- Covers the encoder at a servo motor's rear and carries its cable receptacle.
- Datum: the seat on the rear shield and the shaft axis; y is up.
- Shield: face 94 mm across, carried up 39.6 wide to 49.7 above the axis under the receptacle, 64 mm spigot 7.5 high with an O-ring, M3 threads 43 from the axis at 30°, 150° and 270°.
- Receptacle on top: 38 mm square flange, centred 23.2 behind the seat. Its gasket lies on a plane 50 above the axis. Four M3 screws at ±14.7 both ways; the body behind the flange is 28 across and reaches 8 in, its solder cups 12.
- Inside: a spring plate 60.6 across at 15 mm, then an encoder 48 across with leads beside it; its connector ends 39.4 behind the seat.
- Room: 60 mm behind the seat, within the 100 mm square frame.
- Coolant splash, IP65; 20,000 a year.

A deep closed cover with a square opening in its side is a die-casting job: A380, one core from the seat, one slide for the receptacle. Only the register, the seat, the top face and the holes are cut.

The cap is 43.5 mm long. Its 2.5 mm end wall leaves 1.6 mm behind the encoder's connector. The side wall is about 3.7 mm, drafted 1.3°, and still clears the spring plate. The register is bored 64 mm and 8 deep, so the 7.5 mm spigot never bottoms before the seat closes.

The receptacle stands on a square boss 39.6 mm wide at the seat. Draft narrows it to 38.5 at the far end, which still carries the whole 38 mm flange. The opening is 32 mm square, with a round boss left in each corner for the M3 threads. A groove 5 mm deep in the seat keeps the step behind it from becoming a thick lump. Twenty-one ribs run along the outside.

The part in CadQuery (millimetres):

```python
"""Encoder cap."""

import math
import cadquery as cq

STOCK = 0.5  # left on cast faces that are machined
CORE_DRAFT = 2  # degrees, on the outside of the flange and the step; the groove in the seat has twice this
PITCH = {2: 0.4, 3: 0.5, 4: 0.7, 5: 0.8, 6: 1}  # ISO metric coarse
CLEARANCE = {2: 2.2, 3: 3.4, 4: 4.5, 5: 5.5}
FRAME = 100
HOUSING_Z, HOUSING_L = 13.5, 129
M3_THREAD = 6
SHIELD_Z = HOUSING_Z + HOUSING_L
SHIELD_L = 13
SHIELD_D = 94
CAP_BORE = 64
CAP_Z, CAP_L, CAP_WALL = SHIELD_Z + SHIELD_L, 43.5, 2.5
CAP_FLANGE_T, CAP_STEP_D, CAP_STEP_Z = 3.5, 79, 8.5
CAP_D, CAP_DRAFT, CAP_EDGE_R = 70, 1.3, 0.5
CAP_RIBS, CAP_RIB_PITCH, CAP_RIB_R = 21, 360 / 26, 1.9
CAP_SCREW_R, CAP_SCREW_ANGLE = 43, 30
CAP_REGISTER_L, CAP_CORING = 8, 5
TURRET_W, TURRET_DRAFT = 39.6, 0.7  # the square boss under the encoder receptacle
WELL_W, WELL_BOSS_R = 32, 3.2  # the opening in it
SIGNAL_Z = 178.7
SHELL_HOLES = 29.4


def polar(r, degrees):
    return r * math.cos(math.radians(degrees)), r * math.sin(math.radians(degrees))


def lean(height, degrees=CORE_DRAFT):
    """How far a drafted wall moves over its height."""
    return height * math.tan(math.radians(degrees))


def section(*corners):
    """Half a section through the axis, in (radius, z) or (radius, z, rounding), to be revolved."""
    points = [c[:2] for c in corners]
    profile = cq.Sketch().polygon(points + points[:1])
    for r, z, radius in [c for c in corners if len(c) > 2]:
        profile = profile.reset().vertices(cq.selectors.NearestToPointSelector((r, z, 0))).fillet(radius)
    return cq.Workplane("XZ").placeSketch(profile.reset())


def drill_depth(d, thread):
    return round(thread + 2 * PITCH[d], 1)


def tapped(d, thread):
    """A blind tapped hole from z = 0 down, with the tap drill's run-out and point."""
    core, deep = (d - PITCH[d]) / 2, drill_depth(d, thread)
    return section(
        (0, 0), (0, -deep - lean(core, 20)), (core, -deep), (core, -thread), (d / 2, -thread), (d / 2, 0)
    ).revolve()


SHELL_SCREWS = [(u * SHELL_HOLES / 2, v * SHELL_HOLES / 2) for u, v in ((1, 1), (-1, 1), (-1, -1), (1, -1))]
CAP_SCREWS = [polar(CAP_SCREW_R, CAP_SCREW_ANGLE + 120 * k) for k in range(3)]
ON_TURRET = cq.Location((0, FRAME / 2, SIGNAL_Z - CAP_Z), (-90, 0, 0))
CAP_REGISTER = [(CAP_BORE / 2 + 0.4, 0), (CAP_BORE / 2, 1), (CAP_BORE / 2, CAP_REGISTER_L), (CAP_BORE / 2 - 1.5, CAP_REGISTER_L + 1.5)]


def cap_room():
    """What the core leaves free in the cap."""
    r, end = CAP_BORE / 2 - STOCK, CAP_L - CAP_WALL
    return section((0, -STOCK), (r, -STOCK), (r - lean(end, CAP_DRAFT), end, 1.5), (0, end)).revolve()


def cap_coring():
    """A groove in the seat face that keeps the step thin, and widens under the turret."""
    width, reach = TURRET_W - 2 * CAP_WALL, FRAME / 2 - CAP_WALL
    mouth = (
        cq.Sketch()
        .circle(CAP_STEP_D / 2 - 2)
        .push([(0, reach / 2)])
        .rect(width, reach)
        .clean()
        .reset()
        .vertices()
        .filter(lambda v: abs(abs(v.X) - width / 2) < 1e-4)
        .fillet(1.5)
        .reset()
    )
    r = CAP_BORE / 2 + CAP_WALL
    middle = section(
        (0, -STOCK), (r, -STOCK), (r + lean(CAP_CORING + STOCK, 2 * CORE_DRAFT), CAP_CORING), (0, CAP_CORING)
    ).revolve()
    return (
        cq.Workplane("XY", origin=(0, 0, -STOCK))
        .placeSketch(mouth)
        .extrude(CAP_CORING + STOCK, taper=2 * CORE_DRAFT)
        .cut(middle)
        .edges(">Z")
        .fillet(0.8)
    )


def cap_well():
    """What the slide leaves free under the receptacle."""
    mouth = (
        cq.Sketch()
        .rect(WELL_W, WELL_W)
        .push(SHELL_SCREWS)
        .circle(WELL_BOSS_R, mode="s")
        .clean()
        .reset()
        .vertices()
        .fillet(1.5)
        .reset()
    )
    return (
        cq.Workplane("XZ", origin=(0, FRAME / 2 + 2, SIGNAL_Z - CAP_Z))
        .placeSketch(mouth)
        .extrude(FRAME / 4 + 3, taper=1.6)
    )


def encoder_cap_casting():
    flange = section(
        (0, -STOCK),
        (SHIELD_D / 2, -STOCK),
        (SHIELD_D / 2 - lean(CAP_FLANGE_T), CAP_FLANGE_T, 0.8),
        (CAP_STEP_D / 2 + lean(5), CAP_FLANGE_T, 0.5),
        (CAP_STEP_D / 2, CAP_STEP_Z, 1),
        (0, CAP_STEP_Z),
    ).revolve()
    ribbed = (
        cq.Sketch()
        .circle(CAP_D / 2)
        .push([polar(CAP_D / 2, 270 + CAP_RIB_PITCH * (k - CAP_RIBS // 2)) for k in range(CAP_RIBS)])
        .circle(CAP_RIB_R)
        .clean()
        .reset()
        .vertices()
        .filter(lambda v: abs(math.hypot(v.X, v.Y) - CAP_D / 2) < 1e-4 and abs(v.Y) > 1e-4)
        .fillet(1.2)
        .reset()
    )
    body = (
        cq.Workplane("XY", origin=(0, 0, CAP_STEP_Z))
        .placeSketch(ribbed)
        .extrude(CAP_L - CAP_STEP_Z, taper=CAP_DRAFT)
    )
    turret = (
        cq.Workplane("XY", origin=(0, 0, -STOCK))
        .rect(TURRET_W, FRAME / 2 + STOCK + lean(CAP_L, TURRET_DRAFT), centered=(True, False))
        .extrude(CAP_L + STOCK, taper=TURRET_DRAFT)
    )
    return (
        flange.union(body)
        .union(turret)
        .edges(">Z")
        .fillet(CAP_EDGE_R)
        .cut(cap_room())
        .cut(cap_well())
        .cut(cap_coring())
    )


cap = (
    encoder_cap_casting()
    .intersect(cq.Workplane("XY").box(FRAME, FRAME, FRAME, centered=(True, True, False)))
    .cut(section((0, 0), *CAP_REGISTER, (0, CAP_REGISTER[-1][1])).revolve())
    .cut(cq.Workplane("XY").pushPoints(CAP_SCREWS).circle(CLEARANCE[3] / 2).extrude(2 * CAP_FLANGE_T))
)
shell_hole = tapped(3, M3_THREAD).val()
for x, y in SHELL_SCREWS:
    cap = cap.cut(cq.Workplane(obj=shell_hole.moved(ON_TURRET * cq.Location((x, y, 0)))))

result = cap
```
